Design one pivot to serve at two places in a letter scale: as the beam's fulcrum, edge down, and as the hanger for its pan, edge up.

The beam is 3 mm brass plate with a 4.00 mm square hole standing on its corner. The working edge must continue the line of that corner, square to the plate, and reach equally far on both sides. It bears in hardened 120° Vs, centred 22.9 mm from the beam's middle at the fulcrum and 20 mm at the pan. Hard flat faces stand 24.5 mm each side of the middle. Total end play is to be 0.2 to 0.5 mm, and touching a face must cause hardly any friction.

At worst one end carries 9 N. The pivot must never work loose, and it runs dry. Two per scale, 4,000 a year.

A plain 4 mm square bar gives the 90° edge without any other shaping. I saw it from O1 tool steel, harden it to 60 HRC and grind it. With 9 N at 21.4 mm from the plate, bending is 193 N mm over 7.5 mm³, about 26 MPa, so no thicker bar is needed.

The two faces that form the edge stay straight. The two back faces taper by 1 in 400, so the bar slips through the hole and is driven only over the last 10 mm, ending 0.02 mm tight in the brass. The taper can't tilt the edge, because it is all on the back.

Length is 48.7 mm, which leaves 0.3 mm between the hard faces. Both ends are bevelled back from the edge, so they touch within about half a millimetre of the rocking axis, where friction has almost no lever.

CAD program (CadQuery, mm):

```python
"""Knife pivot."""

from math import radians, tan
import cadquery as cq

TIGHT = 0.02
KNIFE_W = 4
KNIFE_TAPER = 1 / 400
POINT_ANGLE = 20
POINT_LAND = 0.5
THRUST_Y = 24.5
END_PLAY = 0.3
KNIFE_L = 2 * THRUST_Y - END_PLAY

# The edge lies on the x axis. The two back faces taper: the knife slips through the beam and is driven only the last 10 mm
end, slope = KNIFE_L / 2, tan(radians(POINT_ANGLE))
wide = KNIFE_W + TIGHT + end * KNIFE_TAPER
narrow = KNIFE_W + TIGHT - end * KNIFE_TAPER
knife = (
    cq.Workplane("YZ", origin=(-end, 0, 0))
    .moveTo(-wide / 2, -wide / 2)
    .rect(wide, wide)
    .workplane(offset=KNIFE_L)
    .moveTo(-narrow / 2, -narrow / 2)
    .rect(narrow, narrow)
    .loft(ruled=True)
)
for side in (1, -1):
    bevel = cq.Plane(
        origin=(side * end, -POINT_LAND, 0),
        xDir=(0, 1, -1),
        normal=(-side, slope, slope),
    )
    knife = knife.cut(cq.Workplane(bevel).rect(30, 30).extrude(-10))

result = knife
```
